Design the roof plate over the electronics of a mine-inspection quadcopter that also drives on tracks. Taking the plate's centre as datum and the nose at -x, it rests on M3 pillars at (±30, ±20) and (±80, ±17); hexagonal posts, 5.5 mm across flats, stand on the four inner ones and carry the upper tiers. A 2.4 GHz receiver with a built-in aerial, 42 × 24 × 8 mm, is taped underneath at x = -58 and must keep its radio link through the plate. On top lies an 85 g battery of 115 × 30 × 13 mm, centred at x = 5.5, held by 3.6 mm wide ties at x ±16.5. Two more such ties, at x = 41 and 49, come down from a 30 mm wide transmitter above. The air is damp and dusty. Yearly need: five.

The receiver decides the material. A metal or carbon sheet right over its aerial would screen it, so the plate is phenolic laminate, which lets radio through and is stiff enough for an 85 g battery at 2 mm thick.

It is drilled and routed in one set-up, with rounded inside corners that a small cutter can follow. The plate is 172 × 44 mm and widens to 52 mm over the middle, so the inner pillars and posts have 6 mm of material from the hole centre to the edge.

Two windows of 48 × 22 mm save mass in the middle and toward the tail. The nose stays solid, as the receiver needs a face to be taped to. The tie slots lie right beside the battery's flanks, so the ties pull straight down. The two rear ties share one long slot on each side.

The model, in FreeCAD:

```python
"""Top plate."""

import FreeCAD as App
import Part
from FreeCAD import Vector

M3_CLEAR = 3.2
TOP_T = 2
MID_PILLAR, END_PILLAR = (30, 20), (80, 17)
FRAME_END, FRAME_HALF_W, PLATE_CORNER = 86, 22, 4
TOP_WINDOWS = [(0, 48, 22), (54, 48, 22)]
SLOT_L, SLOT_W = 5, 2.4  # for the ties
GROUND_PACK = (115, 30, 13)
GROUND_TIE_X, VIDEO_TIE_X = (-16.5, 16.5), (41, 49)
SHELF_LOBE_D = 10
QUADRANTS = [(-1, -1), (1, -1), (-1, 1), (1, 1)]  # front left, rear left, front right, rear right


def four(x, y):
    return [(sx * x, sy * y) for sx, sy in QUADRANTS]


def block(x, length, width):
    return Part.makeBox(length, width, TOP_T, Vector(x - length / 2, -width / 2, 0))


def upright_edges(shape):
    return [e for e in shape.Edges if e.BoundBox.ZLength > TOP_T / 2]


def slot(x, y, centres):
    h, r = centres / 2, SLOT_W / 2
    a, b = Vector(x - h, y - r, 0), Vector(x + h, y - r, 0)
    c, d = Vector(x + h, y + r, 0), Vector(x - h, y + r, 0)
    wire = Part.Wire([
        Part.LineSegment(a, b).toShape(),
        Part.Arc(b, Vector(x + h + r, y, 0), c).toShape(),
        Part.LineSegment(c, d).toShape(),
        Part.Arc(d, Vector(x - h - r, y, 0), a).toShape(),
    ])
    return Part.Face(wire).extrude(Vector(0, 0, TOP_T))


plate = block(0, 2 * FRAME_END, 2 * FRAME_HALF_W)
plate = plate.fuse(block(0, 2 * MID_PILLAR[0] + SHELF_LOBE_D + 2, 2 * MID_PILLAR[1] + SHELF_LOBE_D + 2))
plate = plate.removeSplitter()
plate = plate.makeFillet(PLATE_CORNER, [e for e in upright_edges(plate) if abs(e.CenterOfMass.x) > FRAME_END - 1])
plate = plate.makeFillet(1.5, [e for e in upright_edges(plate) if abs(e.CenterOfMass.x) < FRAME_END / 2])

cuts = []
for x, y in four(*MID_PILLAR) + four(*END_PILLAR):
    cuts.append(Part.makeCylinder(M3_CLEAR / 2, TOP_T, Vector(x, y, 0)))
for s in (-1, 1):
    y = s * (GROUND_PACK[1] + SLOT_W) / 2
    for x in GROUND_TIE_X:
        cuts.append(slot(x, y, SLOT_L - 1))
    cuts.append(slot(sum(VIDEO_TIE_X) / 2, y, VIDEO_TIE_X[1] - VIDEO_TIE_X[0] + SLOT_L - 1))
for x, length, width in TOP_WINDOWS:
    window = block(x, length, width)
    cuts.append(window.makeFillet(PLATE_CORNER, upright_edges(window)))

result = plate.cut(cuts)
Part.show(result)
```
